Under a serving robot, each rear castor is joined to the heel of a rocking beam by a piece that fills the 4 mm between them. Take the rear of two M5 threads in the heel as datum: the other is 12 mm ahead, the heel reaches 6 mm behind, 18 mm ahead and 15 mm to either side, and the castor's centre lies 4 mm behind and 34 mm outboard, its 42 mm square top plate turned so that one edge points 36° outboard of straight ahead, and held from below by four M4 screws on a 32 mm square. The castor's wheel trails 15 mm in any direction and takes 180 N on a bump; the floor is mopped, and 240 are needed a year for left and right together.

A flat plate does the whole job, so I laser cut it from 4 mm S235, which fills the gap exactly. The outline is the hull drawn round the castor's square and the heel's pad, which runs on 5 mm ahead of the heel, with 3 mm corners.

The worst case is the castor swung outward. Its wheel is then 34 mm beyond the heel's edge, and 180 N makes 6.1 N·m. The plate is about 46 mm wide there, which gives 50 MPa, about a fifth of the steel's yield.

The castor's four holes are tapped M4 right through, so no nuts are needed above, and the plate can be turned over to serve the other side. The two heel holes are plain, 5.5 mm. Tumbling takes off the burrs and powder coating keeps off mop water; the four M4 threads are plugged for it, or the powder would clog them.

CAD program (OpenSCAD, mm):

```openscad
/*
Castor shoe. Joins a rear castor to its rocker's heel; drawn for the left side, and turned over, it serves the right side.

The origin is the robot's middle, 127 mm ahead of the heel's rear thread and 145 mm inboard of it.
x points ahead, y to the left, and z = 0 is the underside, where the castor sits.
*/

$fn = 96;

TYRE_W = 45;
TRACK = 380;
MOTOR_TYRE = 7.5;
ROCKER_W = 30;
HEEL_X = [-133, -109];
SHOE_FRONT = -104;
SHOE_SCREW_X = [-127, -115];
CASTOR_PLATE = 42;
CASTOR_HOLES = 32;
CASTOR_REAR = [-131, 179];
PLATE_T = 4;
CLEAR_5 = 5.5;
MOTOR_Y = TRACK / 2 - TYRE_W / 2 - MOTOR_TYRE;
ROCKER_Y = MOTOR_Y - ROCKER_W / 2;
ROCKER_IN = MOTOR_Y - ROCKER_W;
eps = 0.01;

// turned square to the line from the origin, so that it can stand far out
module castor_seat() {
    translate(CASTOR_REAR)
        rotate(atan2(CASTOR_REAR[1], CASTOR_REAR[0]))
            children();
}

// The left shoe from above.
module shoe_outline() {
    offset(r = 3) offset(delta = -3)
        hull() {
            castor_seat()
                square(CASTOR_PLATE, center = true);
            translate([HEEL_X[0], ROCKER_IN])
                square([SHOE_FRONT - HEEL_X[0], MOTOR_Y - ROCKER_IN]);
        }
}

module shoe() {
    difference() {
        linear_extrude(PLATE_T)
            shoe_outline();

        // M4 for the castor
        castor_seat()
            for (x = [-1, 1], y = [-1, 1])
                translate([x * CASTOR_HOLES / 2, y * CASTOR_HOLES / 2, -eps])
                    cylinder(d = 4, h = PLATE_T + 2 * eps);

        for (x = SHOE_SCREW_X)
            translate([x, ROCKER_Y, -eps])
                cylinder(d = CLEAR_5, h = PLATE_T + 2 * eps);
    }
}

shoe();
```
